An operator turns this piece to draw a relay's magnet back or let it forward. It is the nut on the magnet's M5 screw, which cannot turn. Datum: the rear face of a fork's front cheek, with distances rearward.
- The piece is lowered into the fork from above. The rear cheek runs from 6.4 to 9.8 mm and has an 8.5 mm slot, open at the top. The fork's floor is 13.5 mm below the screw.
- A spring holds the piece against the datum face with 7 to 11 N.
- The magnet may be pushed back by 1.4 mm without harm.
- Rear end of travel: the screw's 6 mm shank has its shoulder at 2 mm, and the piece must stop it.
- Front end: a nut on the screw has its face at 10.5 mm, and the piece must stop that too.
- Fingers may apply 0.5 N m at either end.
- 1,000 a year.

The wheel is nut, handle and both end stops in one, turned from C360 brass bar.

The disc is 25 mm in diameter, which clears the fork's floor by 1 mm, and its rim is knurled. At 5 mm thick it leaves 1.4 mm in the 6.4 mm gap, the give that the magnet needs.

An 8 mm hub passes through the 8.5 mm slot. It ends 10.5 mm from the datum, 0.7 mm beyond the rear cheek, so the nut meets the hub and not the fork.

The front face has a recess, 6.5 mm wide and 2 mm deep. The screw's shank enters it, and its shoulder stops on the bottom.

That leaves 8.5 mm of M5 thread. At 0.5 N m the thrust is about 0.5/(0.2 × 0.005) = 500 N, which is 16 MPa in the hub. The bearing face and recess are cut in a second set-up.

CAD program (CadQuery, mm):

```python
"""Gap wheel. z = 0 is the hub's rear end and z points forward, so the datum face lies at z = 10.5."""

import cadquery as cq

EDGE = 0.3
GAP_THREAD = 5
GAP_WHEEL_D, GAP_WHEEL_T, GAP_HUB_D, GAP_HUB_L, GAP_RECESS_D, GAP_RECESS_L = 25, 5, 8, 5.5, 6.5, 2


def thumb_wheel(d, thickness, hub_d, hub_l, bore):
    """A disc with a knurled rim, on a hub that stands on z = 0."""
    disc = (
        cq.Workplane("XY", origin=(0, 0, hub_l))
        .circle(d / 2)
        .extrude(thickness)
        .faces("<Z or >Z")
        .edges()
        .chamfer(EDGE)
    )
    hub = cq.Workplane("XY").circle(hub_d / 2).extrude(hub_l)
    hole = cq.Workplane("XY").circle(bore / 2).extrude(hub_l + thickness)
    return disc.union(hub).cut(hole)


recess = (
    cq.Workplane("XY", origin=(0, 0, GAP_HUB_L + GAP_WHEEL_T - GAP_RECESS_L))
    .circle(GAP_RECESS_D / 2)
    .extrude(GAP_RECESS_L)
)

result = thumb_wheel(GAP_WHEEL_D, GAP_WHEEL_T, GAP_HUB_D, GAP_HUB_L, GAP_THREAD).cut(recess)
```
